In an oil-filled actuator the output shaft is at the front, and the sensor that reads its angle is at the back. Between them is a hollow motor shaft that turns 100 times as fast. We need a link that carries the output's angle through it to the sensor's magnet.

Datum is the output shaft's rear face. That shaft can be bored up to 12 mm deep on its axis. The motor shaft's bore is 3.5 mm. The magnet sits 70.5 mm behind the datum, in a small brass cup that grips the link's last 9.5 mm and is steadied in the motor shaft. Both holes will be reamed to suit you. Allow 5 N mm of drag at the cup, and no more than 0.2° of twist. The link must not disturb the magnet's field. Fifty a year.

A straight rod is enough, since both ends are on one axis. Its thickness is a balance: thick rod twists less, but must not touch the fast shaft around it.

At 2.52 mm, 0.49 mm stays free on each side in the 3.5 mm bore. Between datum and cup the free length is 61 mm. With 5 N mm it twists by 5 x 61 / (75,000 x 3.96) = 0.001 rad, or 0.06°.

The rod is 82.5 mm long: 12 mm in the output shaft and 70.5 mm behind it. It must not be pressed into 2.5 mm holes: with 0.02 mm of interference the brass cup would grip at some 200 MPa and take π x 2.52 x 9.5 x 200 x 0.15 = 2,260 N to push on, while the rod, standing 70.5 mm out of its shaft, buckles at about 190 N. So both holes must be reamed to 2.53 mm, and the rod bonded in with retaining compound. Even at 5 MPa of shear that holds 470 N mm at the cup, against 5 N mm of drag, and there is no screw or key to bring backlash. The cup's compound goes inside its bore, so that none is wiped into the motor shaft.

I use 316 stainless, which is practically non-magnetic. Bright rod is faced in a collet, chamfered 0.2 mm at both ends to enter its holes, and ground to size.

The model, in CadQuery:

```python
"""Encoder quill. z runs rearward; the output shaft's rear face, the datum, is at z = 38."""

import cadquery as cq

LEAD_IN = 0.2  # chamfer on turned edges
CUP_AT = 34
QUILL_D = 2.5
QUILL_PRESS = 0.02
QUILL_SEAT = 12
QUILL_END = 108.5

SHAFT_END = CUP_AT + 4
QUILL_START = SHAFT_END - QUILL_SEAT

quill = (
    cq.Workplane("XY", origin=(0, 0, QUILL_START))
    .circle((QUILL_D + QUILL_PRESS) / 2)
    .extrude(QUILL_END - QUILL_START)
    .edges("%CIRCLE")
    .chamfer(LEAD_IN)
)

result = quill
```
